Job: connect a tipping wheelchair seat to the frame, one piece on each side. As the patient is raised it swings through more than half a turn and guides the seat down behind the legs.

It runs between two parallel pins 186.7 mm apart. Each pin is a 12 mm sleeve with 10.4 mm between a thrust washer and the sleeve's flange. Plain bushes of 12 x 14 mm, 10 mm long, are already chosen for both ends. With a 130 kg patient on the very front of the seat, each piece is pulled with 1.7 kN. Movement is slow, some twenty lifts a day, indoors, and hands can reach it. We need 400 a year.

This is a plain tension member that turns slowly on two pins. The sleeves leave 10.4 mm, so I use 10 mm 6061-T6 plate and keep 0.4 mm of end play.

The outline is a straight bar, 30 mm wide, with round ends. Each eye is bored to 14 mm for its bush, which leaves 8 mm of metal on either side. Between the eyes the bar is solid. The smallest section is therefore about 2 x 8 x 10 = 160 mm², and 1.7 kN gives 11 MPa. The bushes see 1,700 / (12 x 10) = 14 MPa.

The bar could be narrower for strength, but the eyes need their wall for the pressed bushes. Milling cuts the outline and bores in one clamping and holds the distance between the bores. The outer edges are rounded by 2 mm because fingers can touch them.

Two windows, 14 mm wide, would save about 50 g on each bar and leave the same 8 mm on either side, but a finger fits into them. As the seat comes down, the upper window would run over the edge of the frame's bracket, 1.5 mm beside the bar, and could crush that finger. So the bar has no windows.

Even without windows, the bar's front edge shuts across the same bracket edge like scissors, out to about 46 mm from the upper pin, and leaves a finger less than 25 mm out to about 85 mm. The bar's lower end also closes to 2.7 mm above the frame's beam when the seat is down, and is within 25 mm of it for the last 70 mm of its way along the beam. Just before that, it passes 16 mm from the front end of the cover over the plugs on the beam, which can trap a finger too. No change to the bar cures either, so the frame needs guards at both places that keep fingers out.

I ask the frame's designer for two guards on each side: one along the bracket's edge, from the upper pin to 85 mm out, and one along 135 mm of the beam's top, from 15 mm ahead of the lower pin rearward, with the seat down, so that it takes in the front end of the plugs' cover. They have to clear the sleeves' flanges, which reach 14.4 mm out from the bracket's face, and the seat's 26 mm standoff, which carries the lower pin past the inside of the beam. The frame has neither guard yet, and until both are fitted a finger can be crushed at either place.

The part in OpenSCAD (millimetres):

```openscad
// Seat link.

$fn = 96;
eps = 0.01;

LEAD_IN = 0.4;

// A point given in a frame of the side view: X runs rearward, Y up.
function point_of(origin, angle, point) = [
    origin[0] + point[0] * cos(angle) - point[1] * sin(angle),
    origin[1] + point[0] * sin(angle) + point[1] * cos(angle)
];

PIVOT = [-545, 640];
LINK_L = 465;
LINK_ANGLE = -13.7;
REAR_PIVOT = point_of(PIVOT, LINK_ANGLE, [LINK_L, 0]);
PLATE_R = 2;
SEAT_ANGLE = -7;
// pin centres with the seat down: the lower in the seat's frame, the upper in the chair's side view
SEAT_LINK_LOW = [-238, -117];
SEAT_LINK_TOP = [-255, 607];
SEAT_LINK_END = point_of(REAR_PIVOT, SEAT_ANGLE, SEAT_LINK_LOW);
SEAT_LINK_L = norm(SEAT_LINK_END - SEAT_LINK_TOP);
SEAT_LINK_T = 10;
SEAT_LINK_W = 30;
PIN_HOLE_D = 14;

// A disc centred on the origin, with both rims rounded.
module rounded_disc(diameter, thickness, radius) {
    rotate_extrude()
        intersection() {
            offset(r = radius) offset(delta = -radius)
                square([diameter, thickness], center = true);
            translate([0, -thickness])
                square([diameter, 2 * thickness]);
        }
}

// A through hole with a lead-in at the top face.
module hole(diameter, depth, lead_in) {
    translate([0, 0, -depth / 2 - eps])
        cylinder(d = diameter, h = depth + 2 * eps);
    translate([0, 0, depth / 2 - lead_in])
        cylinder(r1 = diameter / 2, r2 = diameter / 2 + lead_in + eps, h = lead_in + eps);
}

module seat_link() {
    difference() {
        // no windows: the bracket's edge would crush a finger in them
        hull()
            for (x = [0, SEAT_LINK_L])
                translate([x, 0, 0])
                    rounded_disc(SEAT_LINK_W, SEAT_LINK_T, PLATE_R);
        for (x = [0, SEAT_LINK_L])
            translate([x, 0, 0])
                hole(PIN_HOLE_D, SEAT_LINK_T, LEAD_IN);
    }
}

seat_link();
```
